- A middle stage of a robot's telescope arm; it slides in one square tube and carries another.
- Outside it: a tube with a 40.6 mm square bore. Inside it: a tube 33 mm square. Each gap needs acetal strips at least 1 mm thick on all four sides, and 0.4 mm of play in all.
- Drawn in, its front stands 18 mm ahead of the outer tube's mouth. Stroke 150 mm.
- Four bearing blocks, 20 mm long, sit on its rear end, each with a 10 mm peg in its middle. At full stroke they stop 90 mm inside the outer tube's mouth.
- A collar on its front end is pegged by two M3 set screws from the sides, 5 mm from the end.
- Load at full stroke: about 18 N m at the outer tube's mouth.
- Must slide dry, at up to 150 mm/s.
- Quantity: 50 a year.

Between bore and inner tube there are 3.8 mm a side. Two strips of 1.1 mm and two plays of 0.2 leave a 1.2 mm wall, so the tube is 38 mm outside.

Its length adds up from the travel: 18 mm outside, 90 to the stop, 150 of stroke and 20 for the blocks make 278 mm.

Bending is mild. With I = (38^4 - 35.6^4) / 12 = 39,900 mm4, 18 N m gives 8.6 MPa at the outer tube's mouth, where there is no hole. Square 6063 tube is therefore strong enough as sawn.

Four 10 mm holes, 10 mm from the rear end, are reamed for the pegs, so nothing is glued. Two 3.1 mm holes in front take the set screws' tips. The surface is anodised and sealed with PTFE, so the acetal slides without grease.

The model, in CadQuery:

```python
"""Third tube."""

import cadquery as cq

TUBES = [(50, 2, 273), (43, 1.2, 278), (38, 1.2, 278), (33, 1.2, 335)]
TUBE_EDGE = 1
CUFF_SCREW_Y = 5
SLIDER_L = 20
SLIDER_PEG = 10
SLIDER_PEGS = [(0, -SLIDER_L / 2)]
GIB_HOLE = 3.1


def drill(plane, size, d, points):
    return cq.Workplane(plane).pushPoints(points).circle(d / 2).extrude(size / 2, both=True)


def tube_bore(k):
    return TUBES[k][0] - 2 * TUBES[k][1]


k = 2

size, wall, length = TUBES[k]
pegs = [(x, y + length) for x, y in SLIDER_PEGS]

tube = (
    cq.Workplane("XZ")
    .rect(size, size)
    .extrude(-length)
    .edges("|Y")
    .fillet(TUBE_EDGE)
    .cut(cq.Workplane("XZ").rect(tube_bore(k), tube_bore(k)).extrude(-length))
    .cut(drill("XY", size, SLIDER_PEG, pegs))
    .cut(drill("YZ", size, SLIDER_PEG, [(y, x) for x, y in pegs]))
    .cut(drill("YZ", size, GIB_HOLE, [(CUFF_SCREW_Y, 0)]))
)

result = tube
```
